An aluminium robot deck has a window that people may step on. Round its opening the deck is milled down to 2 mm to take the window's rim, and that thin lip needs backing from below.

- Deck opening 212 x 214 mm; the thinned zone measures 239 x 231 mm round the same centre.
- Inside its rim the window is thicker: this middle part, 211 x 213 mm, reaches down through the opening to 4 mm below the deck's underside.
- Four M3 x 8 screws come down through 2 mm of window and 2 mm of deck, and need threads. They stand 224 mm apart across and 123 mm along, their middle 1.5 mm off the opening's centre.
- Frame flanges lie on both sides under the deck, 258 mm apart.
- Cable plugs end 8 mm below the deck's underside.
- Load: a person of 80 kg, 785 N.
- 200 needed a year.

The lip can't hold the screws well: 2 mm of aluminium has only four turns of an M3 thread. A 3 mm steel frame under it gives six turns in a stronger metal, and it stiffens the lip where a foot would press.

The inside follows the deck's opening, so the window's thick middle passes with 0.5 mm on each side, and nothing shows through the window. The outside is 254 x 250 mm. That reaches past the thinned zone by 7.5 mm and 9.5 mm on each side, onto the full deck, and stays 2 mm clear of each flange.

Below it 5 mm remain above the plugs, so a flat frame fits and a folded one isn't needed. It is laser cut from S235 in one piece, tapped, and powder coated against rust.

It is bonded to the deck over its whole face. The glue spreads the load along the lip and needs no further holes in the visible top. The threads must line up with the deck's holes while it sets.

The part in build123d (millimetres):

```python
"""Window ledge, drawn where it sits in the robot: the origin is on the floor at the robot's middle.

The opening's centre lies at x = 0, y = -114, and the deck's underside at z = 178.
"""

from build123d import *

DECK_Z = 182
DECK_T = 4
WINDOW_Y = -114
WINDOW_R = 12
WINDOW_SCREWS = [(x, y) for x in (112, -112) for y in (-177, -54)]
LEDGE_T, LEDGE_OUT, LEDGE_IN = 3, (254, 250), (212, 214)  # between the channels' flanges; it backs the rebate and takes the window's screws
FRAME_TOP = DECK_Z - DECK_T


def level(z, up=1):
    return Plane((0, 0, z), x_dir=(1, 0, 0), z_dir=(0, 0, up))


with BuildPart() as ledge:
    with BuildSketch(level(FRAME_TOP)):
        with Locations((0, WINDOW_Y)):
            RectangleRounded(*LEDGE_OUT, WINDOW_R)
            RectangleRounded(*LEDGE_IN, WINDOW_R / 2, mode=Mode.SUBTRACT)
        with Locations(*WINDOW_SCREWS):
            Circle(1.5, mode=Mode.SUBTRACT)
    extrude(amount=-LEDGE_T)

result = ledge.part
```
